This link joins a welding robot's shoulder to its elbow. Datum: shoulder axis; x to the elbow, y along the axis, z up.

- Drive output, face at y = -72: 110 mm pilot 2 deep, six M10 on 76 mm, two 8 mm dowels at radius 44, at 30° and 150°. Its grease leaves at the middle, and needs a way out to an M8x1 plug.
- Elbow at x = 520: two taper bearings, 55 outside, 17 wide, backs at y = ±60. An 80 mm wide lug turns between them.
- Crank on the shoulder axis, hub beyond y = 42, with a rod at y = 0, 200 mm out; it swings 25° to 155° below the arm.
- Shoulder buffers at radius 87, y = -60, met at 60° and 320°; a switch plunger, tip at radius 63.5, tripped at 110° and 270°.
- Underneath, M6 studs for two buffers at x = 181 and 413.
- On the far side, a limit switch that the crank trips as the arm folds: two M3 at x = 185 and 199, z = -41.5. Its 4 mm lead comes through the arm.
- Cables of 10 and 8 mm and a 6 mm gas hose pass from behind the shoulder to the elbow.

Peak load: 1,000 N m at the shoulder, 11.8 kN at the elbow. Spatter and dust. 400 a year.

The arm must be stiff, light and hollow, so it is a cored sand casting in A356: a closed box with 6 mm walls, parted square to its axes. Cables enter by a window behind the hub and leave between the elbow's ears.

The far side stays at y = 34 as far as about x = 230, which leaves 8 mm beside the crank's hub. It then widens to 66 mm for the fork. The ears are 24 mm thick with a gap of 84 mm, 2 mm clear on each side of the lug. Their bearing seats go right through, so they are line-bored in the set-up that cuts the shoulder seat and dowel holes; that keeps both axes parallel. Half of 11.8 kN on a cup 13 mm wide is 5,900 / (55 x 13) = 8 MPa, easy for the casting.

Two lugs 22 mm thick on the hub meet the buffers, and two small cams trip the switch first. The hub is cut back to y = -42 between the lugs to pass the buffers.

The part in build123d (millimetres):

```python
"""Lower arm."""

import functools
import math
from build123d import *

LOWER_ARM = 520
DRAFT = 1.5
LEAD_IN = 0.5
PRESS = 0.04
DOWEL_D, DOWEL_L = 8, 24  # clocks the main joints, half in each piece
MARK = (2.5, 2)  # diameter and depth of a zero mark: a pair of them lines up across each joint to better than half a motor turn
GREASE_THREAD, GREASE_WAY = 8, 5  # M8x1
RV_OUT_D = 110
RV_FACE = 48
RV_OUT_PCD = 76
RV_SEAT = 2
RV_DOWEL_R = 44
RV_DOWEL_ANGLES = (30, 150)
OUTPUT_Y = 72  # reducer faces from the middle
SHOULDER_RANGE, SHOULDER_OVERRUN = (20, 180), 2  # from level and pointing back; the buffers are met this much further
BUFFER_Y = -60
ABUTMENT_AIM = 290
ABUTMENT_SPREAD = 48
ARM_HUB_R, ARM_HUB_LIFT, ARM_EAR_R, ARM_WALL, ARM_EDGE_R = 76, 9, 47, 6, 6
ARM_HALF, ARM_HUB_FAR, ARM_PARTING, ARM_RAMP = 66, 34, -16, (245, 380)
ARM_BACK = [(125, 68), (243, 57), (365, 52)]
ARM_BELLY = [(150, -51)]
ARM_GAP, ARM_GAP_X, ARM_BOSS_D, ARM_PORT_D = 42, 452, 124, 56  # fork, the hub's boss, and the round opening in the hub's far wall
ARM_SCOOP, ARM_PAD_X = (198, -64, 37, -40), 413  # scoop: x, z, radius, floor
ARM_REBATE, ARM_LUG = -42, (101, 22)  # the hub is cut back to there for the shoulder buffers; reach and thickness of the two lugs that meet them
ARM_CAM = [(57, -11.5), (67, 6), (65.5, 15), (57, 15)]  # out and onward from where the overtravel switch stands at each end of the range
ARM_WINDOW, HUB_PORT_Z = (30, 70, -21), -12  # wide, high and y of the harness's way into the hub; grease outlet under the seat of each hub
ARM_MARK, BELLY_SPOTS = (108, -10), [(295, -40), (350, -40)]  # radius and angle of the zero mark; screws under the arm
FOLD_PAD, FOLD_SWITCH_AT, FOLD_LEAD_AT, LEAD_WAY = (181, 16), (192, -41.5), (226, -26), 7  # buffer and switch that the crank meets when the arm folds
TAPER_32006 = ((30, 55, 17, 13), (17, 1, 5.9, 19, 16))
ELBOW = dict(bearing=TAPER_32006[0], shaft=36, collar=44, seat=38.5, pull=10, shoulder=43, face=ARM_HALF, cap=92, pcd=78, screw=4, screws=4)
SWITCH_AT = (92, -73.5)
ABOVE = (Align.CENTER, Align.CENTER, Align.MIN)


def polar(r, angle):
    return r * math.cos(math.radians(angle)), r * math.sin(math.radians(angle))


def ring(pcd, count, first=0, at=(0, 0)):
    return [(at[0] + x, at[1] + y) for x, y in (polar(pcd / 2, first + 360 * k / count) for k in range(count))]


def facing(origin, normal, x_dir=None):
    """A place on a face: its z points out of the work."""
    return Plane(origin, x_dir=x_dir, z_dir=normal).location


def top(z, spots=((0, 0),), way=1):
    return [facing((x, y, z), (0, 0, way), (1, 0, 0)) for x, y in spots]


def flank(y, spots=((0, 0),), way=None):
    """Places at (x, z) on a face square to Y, which looks away from the middle unless way says otherwise."""
    return [facing((x, y, z), (0, way or math.copysign(1, y), 0), (1, 0, 0)) for x, z in spots]


def raised(places, by):
    return [place * Pos(0, 0, by) for place in places]


def within(frames, places):
    """Every place in every frame."""
    return [frame * place for frame in (frames if isinstance(frames, list) else [frames]) for place in places]


def peg(places, d, high, mode=Mode.ADD):
    with Locations(*places):
        Cylinder(d / 2, high, align=ABOVE, mode=mode)


def drill(places, d, depth, above=0):
    """Holes; a thread is drawn at its major diameter."""
    peg(raised(places, -depth), d, depth + above, Mode.SUBTRACT)


def turned(profile, at=Location(), mode=Mode.ADD, arc=360):
    """Revolves (diameter, z) corners about the z of at. A third number is a chamfer, or a radius if negative."""
    with BuildSketch(Plane.XZ) as half:
        Polygon(*[(p[0] / 2, p[1]) for p in profile], align=None)
        for d, z, edge in (p for p in profile if len(p) > 2):
            corner = half.vertices().sort_by_distance((d / 2, z, 0))[0]
            chamfer(corner, edge) if edge > 0 else fillet(corner, -edge)
    revolve(at * half.sketch, Axis(at.position, Plane(at).z_dir), arc, mode=mode)


def seat(place, *steps, above=0):
    """A stepped bore of (diameter, depth) with a lead-in at its mouth."""
    mouth, depths = steps[0][0], [LEAD_IN, *(depth for _, depth in steps)]
    walls = [(d, -z) for k, (d, _) in enumerate(steps) for z in depths[k:k + 2]]
    turned([(0, above + 0.01), (mouth + 2 * LEAD_IN, above + 0.01), (mouth + 2 * LEAD_IN, 0), *walls, (0, -depths[-1])], place, Mode.SUBTRACT)


def outline(corners):
    """A face from (x, y) corners; a third number rounds the corner."""
    with BuildSketch() as shape:
        Polygon(*[c[:2] for c in corners], align=None)
        for x, y, r in (c for c in corners if len(c) > 2):
            fillet(shape.vertices().sort_by_distance((x, y, 0))[0], r)
    face = shape.sketch.face()
    return face if face.normal_at().Z > 0 else -face


def oblong(w, h, r=0, at=(0, 0)):
    with BuildSketch() as shape:
        with Locations(at):
            SlotOverall(w, h) if 2 * r == h < w else RectangleRounded(w, h, r) if r else Rectangle(w, h)
    return shape.sketch.face()


def disc(d, at=(0, 0)):
    with BuildSketch() as shape:
        with Locations(at):
            Circle(d / 2)
    return shape.sketch.face()


def link(a, ra, b, rb, over=(), under=()):
    """Two circles, a left of b, joined by tangents; or through the corners over and under."""
    def touch(centre, r, other, r_other, way):
        dx, dy = other[0] - centre[0], other[1] - centre[1]
        return Vector(centre) + Vector(polar(r, math.degrees(math.atan2(dy, dx) + way * math.acos((r - r_other) / math.hypot(dx, dy)))))

    a_over, a_under = touch(a, ra, *((over[0], 0) if over else (b, rb)), 1), touch(a, ra, *((under[-1], 0) if under else (b, rb)), -1)
    b_over, b_under = touch(b, rb, *((over[-1], 0) if over else (a, ra)), -1), touch(b, rb, *((under[0], 0) if under else (a, ra)), 1)
    along = (Vector(b) - Vector(a)).normalized()
    with BuildSketch() as shape:
        with BuildLine():
            Polyline(a_over, *over, b_over)
            ThreePointArc(b_over, Vector(b) + along * rb, b_under)
            Polyline(b_under, *under, a_under)
            ThreePointArc(a_under, Vector(a) - along * ra, a_over)
        make_face()
    face = shape.sketch.face()
    return face if face.normal_at().Z > 0 else -face


def upright(face, z0, z1, taper=0, mode=Mode.ADD):
    """Extrudes a face of the XY plane from z0 to z1, narrowing by taper."""
    extrude(Pos(0, 0, z0) * (face if z1 > z0 else -face), abs(z1 - z0), taper=taper, mode=mode)


def across(face, y0, y1, taper=0, mode=Mode.ADD):
    """Extrudes a face drawn in (x, z) from y0 to y1, narrowing by taper."""
    extrude(Plane.XZ.offset(-y0) * (face if y1 < y0 else -face), abs(y1 - y0), taper=taper, mode=mode)


def along(face, x0, x1, taper=0, mode=Mode.ADD):
    """Extrudes a face drawn in (y, z) from x0 to x1, narrowing by taper."""
    extrude(Plane.YZ.offset(x0) * (face if x1 > x0 else -face), abs(x1 - x0), taper=taper, mode=mode)


def drafted(face, half, mode=Mode.ADD, middle=0):
    """A boss or rib on both sides of a parting square to Y."""
    extrude(Plane.XZ.offset(-middle) * face, half, both=True, taper=DRAFT, mode=mode)


def strike(shape, origin, way):
    """The place where a line from origin first meets a cast face."""
    point, normal = min(shape.find_intersection_points(Axis(origin, way)), key=lambda hit: (hit[0] - Vector(origin)).length)
    return facing(point, normal)


def lean(height, angle=DRAFT):
    return height * math.tan(math.radians(angle))


def on_rim(r, angle, z):
    """On a round wall about Z."""
    return Rot(0, 0, angle) * Pos(r, 0, z) * Rot(0, 90, 0)


def mark(places):
    drill(places, *MARK, 1)


def grease_port(r, angle, z, inner, face, mouth=7, past=4.5, beyond=0, at=Location()):
    """A thread in a rim, and its way inward and up to the reducer's side.."""
    drill([at * on_rim(r, angle, z)], GREASE_THREAD, 11, 1)
    drill([at * on_rim(r, angle, z)], GREASE_WAY, r - inner + beyond)
    drill(within(at, top(face, [polar(inner, angle)])), mouth, face - z + past)


RV_OUT_SPOTS = ring(RV_OUT_PCD, 6)
NEAR_UNIT, FAR_UNIT = (facing((0, way * (OUTPUT_Y + RV_FACE), 0), (0, -way, 0), (way, 0, 0)) for way in (-1, 1))
RV_DOWEL_SPOTS = [polar(RV_DOWEL_R, a) for a in RV_DOWEL_ANGLES]
HUB_PORTS = [dict(r=ARM_BOSS_D / 2, angle=-90 * way, z=HUB_PORT_Z, inner=0, face=0, at=flank(way * OUTPUT_Y)[0]) for way in (-1, 1)]  # of lower arm and crank
CAM_ANGLES = [ABUTMENT_AIM - limit for limit in SHOULDER_RANGE]  # on the lower arm's hub
LUG_ANGLES = [angle + way * (ABUTMENT_SPREAD + SHOULDER_OVERRUN) for angle, way in zip(CAM_ANGLES, (1, -1))]
SWITCH_HOLES = ring(14, 2)
SWITCH_SPOTS, FOLD_SWITCH_SPOTS = ([(x + dx, z) for dx, _ in SWITCH_HOLES] for x, z in (SWITCH_AT, FOLD_SWITCH_AT))


def arm_side(inset=0):
    """The lower arm's outline, seen along the shoulder axis."""
    side = link((0, ARM_HUB_LIFT), ARM_HUB_R - inset, (LOWER_ARM, 0), ARM_EAR_R - inset, [(x, z - inset) for x, z in ARM_BACK], [(x, z + inset) for x, z in ARM_BELLY])
    return side.fillet_2d(600, side.vertices().filter_by_position(Axis.X, 100, 400))


def arm_plan(inset=0):
    """Its outline from above: narrow at the hub, where the crank passes."""
    near, far = inset - ARM_HALF, ARM_HALF - inset
    return outline([(-100, near), (600, near), (600, far), (ARM_RAMP[1], far, 150), (ARM_RAMP[0], ARM_HUB_FAR - inset, 150), (-100, ARM_HUB_FAR - inset)])


def hub_sector(more):
    """The side of the hub that passes the shoulder buffers, from lug to lug and so many degrees more."""
    reach = 2 * ARM_HUB_R
    return outline([(0, 0), polar(reach, LUG_ANGLES[1] - more), (-reach, reach), (-reach, -reach), polar(reach, LUG_ANGLES[0] + more)])


@functools.cache
def lower_arm_body():
    with BuildPart() as body:
        drafted(arm_side(-1.3), 90, middle=ARM_PARTING)
        upright(arm_plan(), -100, 100, mode=Mode.INTERSECT)
        flats = [face for face in body.faces() if abs(face.normal_at().Y) > 0.5]
        fillet([edge for edge in ShapeList(flats).edges() if sum(edge in face.edges() for face in flats) == 1], ARM_EDGE_R)
        across(hub_sector(7), ARM_REBATE, -ARM_HALF - 1, mode=Mode.SUBTRACT)
        across(disc(ARM_BOSS_D + 1 + 2 * lean(ARM_HALF + ARM_REBATE)), ARM_REBATE + 1, -OUTPUT_Y - RV_SEAT, DRAFT)
        (reach, thick), slope = ARM_LUG, lean(ARM_PARTING - BUFFER_Y)
        for lug, cam, way in zip(LUG_ANGLES, CAM_ANGLES, (1, -1)):
            across(Rot(0, 0, lug) * oblong(reach / 2, thick + 2 * slope, 3, (0.75 * reach, way * thick / 2)), ARM_PARTING, -OUTPUT_Y - RV_SEAT + 0.5, DRAFT)
            across(Rot(0, 0, cam) * outline([(out, way * on) for out, on in ARM_CAM]), ARM_REBATE + 1, -ARM_HALF - 2, DRAFT)
        across(disc(2 * ARM_SCOOP[2], ARM_SCOOP[:2]), -ARM_HALF - 1, ARM_SCOOP[3], 5, Mode.SUBTRACT)
    return body.part


@functools.cache
def lower_arm_room():
    """The hollow that carries the harness, with the fork's gap and the port in the hub."""
    with BuildPart() as room:
        across(arm_side(ARM_WALL), -ARM_HALF, ARM_HALF)
        upright(arm_plan(ARM_WALL), -100, 100, mode=Mode.INTERSECT)
        along(oblong(300, 300), ARM_GAP_X - ARM_WALL - 2, 600, mode=Mode.SUBTRACT)
        across(disc(ARM_BOSS_D - 16), -ARM_HALF, -50, mode=Mode.SUBTRACT)
        across(hub_sector(20).cut(disc(ARM_BOSS_D - 16)).face(), -ARM_HALF, ARM_REBATE + ARM_WALL, mode=Mode.SUBTRACT)
        across(disc(2 * (ARM_SCOOP[2] + ARM_WALL), ARM_SCOOP[:2]), -ARM_HALF, ARM_SCOOP[3] + ARM_WALL, mode=Mode.SUBTRACT)
        upright(disc(24, (ARM_PAD_X, 0)), -60, -30, mode=Mode.SUBTRACT)
        upright(oblong(40, 32, 8, (FOLD_PAD[0] + 6, FOLD_PAD[1] + 6)), -60, -35, mode=Mode.SUBTRACT)
        along(oblong(60, 60, 12), ARM_GAP_X - 20, ARM_GAP_X + 20)
        upright(outline([(ARM_GAP_X, -ARM_GAP, 10), (585, -ARM_GAP), (585, ARM_GAP), (ARM_GAP_X, ARM_GAP, 10)]), -70, 70)
        across(disc(ARM_PORT_D), 0, ARM_HUB_FAR + 1)
        along(oblong(*ARM_WINDOW[:2], 12, (ARM_WINDOW[2], 0)), -ARM_HUB_R - 15, -50)
    return room.part


@functools.cache
def on_belly(x, y):
    return strike(lower_arm_body(), (x, y, -100), (0, 0, 1))


def buffer_places():
    return [on_belly(ARM_PAD_X, 0), on_belly(*FOLD_PAD)]


def pivot_seats(pivot, at, gap):
    """Bearing seats in line through both ears of a fork, and the threads for their caps."""
    for way in (1, -1):
        seat(flank(way * pivot["face"], [at])[0], (pivot["bearing"][1] - PRESS, pivot["face"] - gap + 1))
        drill(flank(way * pivot["face"], ring(pivot["pcd"], pivot["screws"], 0, at)), pivot["screw"], 3.25 * pivot["screw"])


with BuildPart() as arm:
    add(lower_arm_body())
    add(lower_arm_room(), mode=Mode.SUBTRACT)
    seat(flank(-OUTPUT_Y - RV_SEAT)[0], (RV_OUT_D, RV_SEAT))
    drill(flank(-OUTPUT_Y, RV_OUT_SPOTS), 10, 23)
    grease_port(**HUB_PORTS[0])
    pivot_seats(ELBOW, (LOWER_ARM, 0), ARM_GAP)
    drill([NEAR_UNIT * place for place in top(RV_FACE, RV_DOWEL_SPOTS, -1)], DOWEL_D, DOWEL_L / 2 + 2)
    drill(buffer_places(), 6, 12, 1)
    drill([on_belly(*spot) for spot in BELLY_SPOTS], 5, 10, 1)
    drill(flank(ARM_HUB_FAR, FOLD_SWITCH_SPOTS), 3, 10)
    drill(flank(ARM_HUB_FAR, [FOLD_LEAD_AT]), LEAD_WAY, ARM_WALL + 1)
    mark([*flank(-ARM_HALF, [polar(*ARM_MARK)]), on_belly(LOWER_ARM, ARM_GAP + 5)])

result = arm.part
```
